A full mix tank of about 25 kg stands mainly on a freezing cylinder and its drive, but overhangs them on one side. It needs a support under the free side.

Datum: middle of the support's foot.

- It stands on a 5 mm steel frame plate and is never taken off it.
- The tank's 3 mm base plate lies 148 mm above. It has 5.5 mm holes at y ±28 mm, on the support's centre line, and is screwed down with M5 × 12 screws from above.
- The tank's wall and lid begin 10 mm to the right of that line, so a key can only come straight down.
- Load: 300 N downward, with a hand leaning on the tank, and 100 N sideways at the top, along x.
- Spilled mix is wiped off it; indoors.
- 300 a year.

The downward load is small: on a plate 80 × 8 mm it is 300 / 640, about 0.5 MPa. Fastening and the sideways push decide the shape.

The screws come straight down on one line, so the simplest support is a flat plate on edge with threads in its top. An M5 thread in an 8 mm edge leaves 1.5 mm of steel on each side. The plate is 80 mm wide, so the holes at ±28 mm have 12 mm beyond them. They are 14 mm deep for the 9 mm of screw that enters.

Pushed sideways at the top, the plate bends at its foot with 100 × 148 = 14,800 N mm, or 14,800 / 853 = 17 MPa. S235 takes that, and welds to the frame without trouble.

It is laser cut as a plain rectangle, then drilled and tapped in a jig. There is no pocket where mix could dry.

The part in CadQuery (millimetres):

```python
"""Tank leg."""

import cadquery as cq

DECK_Z = 950
TOWER_T = 5
SHIM_T = 3
TOWER_UNDER = DECK_Z + SHIM_T
TOWER_TOP = TOWER_UNDER + TOWER_T
BARREL_Z = 1032
FLANGE_HALF = 64
BREAK_T = 10
DRIVE_T = 8
TANK_Z = BARREL_Z + FLANGE_HALF + BREAK_T
TANK_LEG_W = 80

top = TANK_Z - TOWER_TOP
leg = (
    cq.Workplane("XY")
    .box(DRIVE_T, TANK_LEG_W, top, centered=(True, True, False))
    .faces(">Z")
    .workplane(origin=(0, 0, top))
    .pushPoints([(0, -28), (0, 28)])
    .hole(5, 14)
)

result = leg
```
